A battery pack, 92 mm wide, 205 long and 42 high, slides forward into a 48 mm high bay under a drone. This piece guides one side of it and forms part of the front stop; two serve each bay, left and right. From the aircraft's centre line and the bay's half height, y forward, the pack's side comes to rest at x = 46 and its front at y = 40. Packs may be 2 mm wider and 3 mm longer. Hexagonal posts, 5.5 mm across flats, join the bay's floor and roof at (52.5, -80), (52.5, 14) and (28, 51). Foam pads 16 mm square and 8 mm thick, one at the side and one at the front, must be squeezed to 6 mm. Crews load packs by feel, in gloves. The yearly number is 480.

I let the posts do the fastening. Three sleeves, 47.7 mm long and bored 6.7 mm, slip over them, and the bay's floor and roof trap the part without screws. PA12 slides well against a pack and is sintered without a tool.

Between the sleeves runs a wall 20 mm high and 2.5 mm thick. Its face at x = 47.5 leaves 1.5 mm beside a normal pack and 0.5 beside the widest. At the rear it flares out 3 mm at 30 degrees, so a pack that arrives off line is led in. At the front it turns the corner and stands at y = 46, which gives the front pad its 6 mm. The side pad needs more depth than the wall has, so it sits in a pocket set back to x = 52.

Everything is symmetrical about half height. Turned over, the same part fits the other side.

The model, in build123d:

```python
"""Battery guide. One side and a quarter of the front of a bay, whose middle is z = 0; turned over, it serves the other side."""

import math
from build123d import *

PRINT_PLAY = 0.3
LEAD_IN = 0.5
PACK_SIZE = (92, 205, 42)
BAY_H = 48
BAY_X, BAY_FRONT = 47.5, 46  # a bay takes a pack that is 2 wider and thicker and 3 longer
GUIDE_T, GUIDE_H, GUIDE_Y, GUIDE_R, GUIDE_BORE = 2.5, 20, -94, 5, 6.7  # side guides slip over the posts
RAMP, RAMP_ANGLE = 3, 30  # the flare at the wall's rear end leads a pack in
RAMP_L = RAMP / math.tan(math.radians(RAMP_ANGLE))
GUIDE_POSTS = [(BAY_X + GUIDE_R, -80), (BAY_X + GUIDE_R, 14), (28, BAY_FRONT + GUIDE_R)]
FOAM_SIZE = (16, 16, 8)
SIDE_FOAM_X, SIDE_FOAM_Y = PACK_SIZE[0] / 2 + BAY_H - PACK_SIZE[2], -55
Z = Vector(0, 0, 1)
UP = (Align.CENTER, Align.CENTER, Align.MIN)
CUT = Mode.SUBTRACT


def boss(at, along, d, length, mode=Mode.ADD):
    with Locations(Plane(origin=at, z_dir=along)):
        Cylinder(d / 2, length, align=UP, mode=mode)


def bore(at, along, d, length, lead_in=0):
    boss(at, along, d, length, CUT)
    if lead_in:
        with Locations(Plane(origin=at, z_dir=along)):
            Cone(d / 2 + lead_in, d / 2, lead_in, align=UP, mode=CUT)


outer, front, end = BAY_X + GUIDE_T, BAY_FRONT + GUIDE_T, GUIDE_POSTS[-1][0] - GUIDE_T
with BuildPart() as guide:
    with BuildSketch():
        Polygon((BAY_X, GUIDE_Y), (BAY_X + RAMP, GUIDE_Y - RAMP_L), (BAY_X + RAMP + 1.5, GUIDE_Y - RAMP_L), (outer, GUIDE_Y), (outer, front), (end, front), (end, BAY_FRONT), (BAY_X, BAY_FRONT), align=None)
        with Locations((BAY_X, SIDE_FOAM_Y)):
            Rectangle(SIDE_FOAM_X - BAY_X + GUIDE_T, FOAM_SIZE[1] + 1 + 2 * GUIDE_T, align=(Align.MIN, Align.CENTER))
            Rectangle(SIDE_FOAM_X - BAY_X, FOAM_SIZE[1] + 1, align=(Align.MIN, Align.CENTER), mode=CUT)
    extrude(amount=GUIDE_H / 2, both=True)
    for x, y in GUIDE_POSTS:
        for side in (-1, 1):
            mouth = (x, y, side * (BAY_H - PRINT_PLAY) / 2)
            boss(mouth, -side * Z, 2 * GUIDE_R - PRINT_PLAY, abs(mouth[2]))
            bore(mouth, -side * Z, GUIDE_BORE, abs(mouth[2]), LEAD_IN)

result = guide.part
```
